A narrow-aisle forklift stands on two hollow legs that bend under its mast. Each leg needs a filling that adds low weight and stiffness.

- The leg is a welded box, 140 mm wide and 115 mm high outside, with 20 mm sides and 15 mm top and bottom. The room inside is 100 x 85 mm and 1,480 mm long.
- Measured from the leg's rear end, the chassis wall grips it at 498 to 510 mm, the mast stands on it at 1,125 mm, and its wheels push up with 37 kN at about 1,650 mm.
- The wheel pocket begins at 1,480 mm and must stay clear.
- Add at least 60 kg per leg, and at least a third to its bending stiffness from the chassis wall to the pocket.
- The filling goes in before the box is closed, and is never reached again.
- 120 a year.

Weight and stiffness are both wanted in a closed room, so the simplest answer is solid steel that all but fills the section. A bar of 98 x 83 mm, 1,000 mm long, weighs 63 kg with two edges chamfered.

The hollow leg has a second moment of area of 12.6 million mm⁴. The core adds 98 x 83³ / 12 = 4.67 million, less 0.15 million for its chamfers, or 36%, as long as it bends with the box. It is welded to the leg's inner side before the other plates close round it.

At 1,000 mm it can start behind the chassis wall, pass under the mast and end 10 mm short of the wheel pocket, so the stiffened length has no gap where the bending is high.

Stress is low: 37 kN x 0.53 m at the mast gives about 66 MPa in the filled leg. Mild steel S235 is enough. The piece is sawn to length, milled on its four long sides, and needs no holes.

The core is 2 mm smaller than the room in width and height, because a rolled bar of the full 100 x 85 mm may be 1 to 2 mm over size, and would keep the box from closing. A weld along sharp edges would lie where the leg's top and bottom plates go, so both long edges at the leg's inner side have a 10 mm chamfer. The core is set against that side with 1 mm free above and below, and welded along both chamfers, with the weld kept inside them. The same piece fits the other leg, turned end for end.

The part in CadQuery (millimetres):

```python
"""Leg core. The origin is the middle of its underside, 970 mm from the leg's rear end; y runs forward along the leg, z is up. Drawn for the right leg, whose inner side lies toward -x."""

import cadquery as cq

BASE_Z = 35
LEG_X0 = 445
LEG_X1 = 585
LEG_TOP = 150
LEG_T = 20
LEG_DECK_T = 15
LEG_CORE_L = 1000
CORE_PLAY = 2  # the core is milled this much smaller than the room, in width and height
CORE_CHAMFER = 10  # takes the weld to the leg's inner side

LEG_CORE = (LEG_X1 - LEG_X0 - 2 * LEG_T - CORE_PLAY, LEG_TOP - BASE_Z - 2 * LEG_DECK_T - CORE_PLAY)
length = LEG_CORE[0]
width = LEG_CORE_L
t = LEG_CORE[1]

result = (
    cq.Workplane("XY")
    .rect(length, width)
    .extrude(t)
    .edges("|Y and <X")
    .chamfer(CORE_CHAMFER)  # both long edges at the inner side
)
```
